- Holds a small gearmotor in a housing so that its pinion can be set against a larger gear.
- All heights are from the gearhead's output face, positive toward the motor.
- Gearhead: 16 mm body, 19 long; pilot 9 mm across and 1 long; two M1.6 threads on a 13 mm circle.
- Housing: a 3 mm floor whose near side is at +9. It has an opening 19.2 wide and 19.3 long for the mount, and 3.4 mm wide slots 17.5 to each side for M3 screws from the motor's side.
- Pinion: starts at −2.5, radius 8.8, and turns.
- Tooth force: 32 N at −5.5, reversing twice a second.
- Indoors, up to 35 °C.
- 5 needed per year.

The gearhead should be held close to the teeth, but the floor is 9 mm away. A cup reaches through the floor and down to the pinion. It is milled from 6061, stiff enough with a 1.45 mm wall.

The cup is 19 mm outside, to slide in the 19.2 opening, and bored 16.1 for the gearhead. Its 2 mm bottom has a 9 mm hole for the pilot and ends 0.5 mm short of the pinion. Ordinary screw heads would hit the teeth, so the two M1.6 holes are countersunk. At 15 mm high, the cup supports 13 mm of the gearhead's length.

Two ears, 3 mm thick and 9 wide, bear on the near side of the floor and are tapped M3 at ±17.5. The tooth force, 30 N sideways and 11 N outward, acts 14.5 mm from there. It puts at most 30 × 14.5 / 35 + 11 × 14.5 / 9 = 30 N on a screw.

The model, in FreeCAD:

```python
"""Motor mount.

The part's z = 0 is the underside of the cup's bottom, 2 mm below the gearhead's face, and z points toward the motor.
PINION_Z, HOUSE_H, FLOOR_Z and MOUNT_Z count from a plane 10 mm below that face.
"""

import FreeCAD as App
import Part
from FreeCAD import Vector
import math

SIDES = (-1, 1)
M3 = 3
LEAD_IN = 0.3
PINION_Z = 1.5
PINION_T = 6
HOUSE_H = 22
HOUSE_FLOOR = 3
FLOOR_Z = HOUSE_H - HOUSE_FLOOR
EAR_X = 17.5
MOUNT_T, MOUNT_EAR_W, MOUNT_D, MOUNT_H, MOUNT_FLOOR, MOUNT_FILLET = 3, 9, 19, 15, 2, 4
MOUNT_Z = PINION_Z + PINION_T + 0.5  # the cup reaches down to the pinion: the mesh is 5.5 from the gearhead's face
MOUNT_EAR_Z = FLOOR_Z - MOUNT_T - MOUNT_Z
MOUNT_BORE = 16.1
PILOT_D = 9
FACE_PCD = 13
FACE_CLEAR = 1.8
FACE_HEAD = 3
FACE_HEAD_RIM = 0.2


def both(*spots):
    return [(s * x, y) for x, y in spots for s in SIDES]


def mount_outline():
    r, w = MOUNT_D / 2, MOUNT_EAR_W / 2
    # centre of the fillet between the ear's straight side and the cup
    cy = w + MOUNT_FILLET
    cx = math.sqrt((r + MOUNT_FILLET) ** 2 - cy**2)
    centre = Vector(cx, cy, 0)
    to_cup = Vector(-cx, -cy, 0).normalize()
    on_cup = centre + to_cup * MOUNT_FILLET
    middle = centre + (to_cup + Vector(0, -1, 0)).normalize() * MOUNT_FILLET

    edges = []
    # each half runs counterclockwise from one ear's end to the other's
    for s in SIDES:
        ear_start = Vector(s * EAR_X, -s * w, 0)
        ear_tip = Vector(s * (EAR_X + w), 0, 0)
        ear_end = Vector(s * EAR_X, s * w, 0)
        side_1 = Vector(s * cx, s * w, 0)
        middle_1 = Vector(s * middle.x, s * middle.y, 0)
        cup_1 = Vector(s * on_cup.x, s * on_cup.y, 0)
        cup_top = Vector(0, s * r, 0)
        cup_2 = Vector(-s * on_cup.x, s * on_cup.y, 0)
        middle_2 = Vector(-s * middle.x, s * middle.y, 0)
        side_2 = Vector(-s * cx, s * w, 0)
        next_ear = Vector(-s * EAR_X, s * w, 0)
        edges += [
            Part.Arc(ear_start, ear_tip, ear_end).toShape(),
            Part.LineSegment(ear_end, side_1).toShape(),
            Part.Arc(side_1, middle_1, cup_1).toShape(),
            Part.Arc(cup_1, cup_top, cup_2).toShape(),
            Part.Arc(cup_2, middle_2, side_2).toShape(),
            Part.LineSegment(side_2, next_ear).toShape(),
        ]
    return Part.Face(Part.Wire(edges))


FACE_SCREWS = both((FACE_PCD / 2, 0))

outline = mount_outline()
ears = outline.translated(Vector(0, 0, MOUNT_EAR_Z)).extrude(Vector(0, 0, MOUNT_T))
mount = ears.fuse(Part.makeCylinder(MOUNT_D / 2, MOUNT_H)).removeSplitter()
mount = mount.cut(Part.makeCylinder(MOUNT_BORE / 2, MOUNT_H, Vector(0, 0, MOUNT_FLOOR)))
mount = mount.cut(Part.makeCylinder(PILOT_D / 2, MOUNT_H + 2, Vector(0, 0, -1)))  # takes the gearhead's pilot
for x, y in FACE_SCREWS:
    mount = mount.cut(Part.makeCylinder(FACE_CLEAR / 2, MOUNT_FLOOR + 2, Vector(x, y, -1)))
    # 90 degree countersink, open at the underside
    head_r = FACE_HEAD / 2 + FACE_HEAD_RIM
    mount = mount.cut(Part.makeCone(head_r, FACE_CLEAR / 2, head_r - FACE_CLEAR / 2, Vector(x, y, 0)))
for x, y in both((EAR_X, 0)):
    mount = mount.cut(Part.makeCylinder(M3 / 2, MOUNT_H + 2, Vector(x, y, -1)))
mount = mount.removeSplitter()

# the cup's inner and outer rims
rims = [e for e in mount.Edges if abs(e.CenterOfMass.z - MOUNT_H) < 1e-4]
result = mount.makeChamfer(LEAD_IN, rims)
Part.show(result)
```
